A vacuum interrupter is bolted to the front wall of a cast epoxy cradle. This part lines the bolt's hole, and the resin is cast round it.

- The wall is 20 mm thick.
- An M10 bolt of class 8.8 passes through. It clamps with about 26 kN.
- Outside the wall, the bolt's conical washer is 23 mm across. Inside, an 8 mm thick copper bar, 40 mm wide, is clamped against the wall by the interrupter.
- The joint carries current through the copper bar, so the clamping force must last for the life of a sealed tank. Nobody can retighten it.
- Operating the interrupter pushes or pulls along the bolt with up to 760 N.
- The part must not slide out of the resin either way.
- 240 pieces a year.

Epoxy creeps under a bolt, and this bolt can never be retightened. The sleeve therefore runs through the whole 20 mm wall, so washer, steel and copper bar are clamped metal on metal.

I turn it from C45 and zinc-plate it. The bore is 11 mm, for clearance on the M10 bolt. Both ends are 26 mm across, which supports the 23 mm washer fully and spreads the force on the copper to 26 000 / 436 mm² ≈ 60 MPa.

Between the ends the outside narrows to 22 mm. Resin fills this waist and locks the sleeve in both directions. Its ledge of 151 mm² takes the 760 N at 5 MPa. The slopes are gradual, and both ends of each have a 3 mm radius. It matters most where the slope meets the 26 mm rim: there the steel notches the resin, which could crack from a sharp edge as it shrinks onto the steel. The waist is also the weakest steel section: 26 000 / 285 mm² ≈ 91 MPa, which is low for C45.

The model, in CadQuery:

```python
"""Frame sleeve. Takes the force of a bottle's bolt through the frame's wall."""

import cadquery as cq

CLEAR = {3: 3.4, 4: 4.5, 5: 5.5, 8: 9, 10: 11, 12: 13.5, 16: 18}  # clearance holes
FRAME_FRONT = 20
FRAME_INSERT_D = 26


def insert_skin():
    """Points of a profile: the waisted outside of what is cast into a pole frame."""
    r = FRAME_INSERT_D / 2
    half = [(r, 0), (r, 3), (r - 2, 7)]
    return [*half, *((x, FRAME_FRONT - z) for x, z in half[::-1])]


result = (
    cq.Workplane("XZ")
    .polyline([(CLEAR[10] / 2, 0), *insert_skin(), (CLEAR[10] / 2, FRAME_FRONT)])
    .close()
    .revolve(360, (0, 0), (0, 1))
    # both ends of each slope; the end faces keep their sharp edges
    .edges("%CIRCLE exc (<Z or >Z)")
    .fillet(3)
)
```
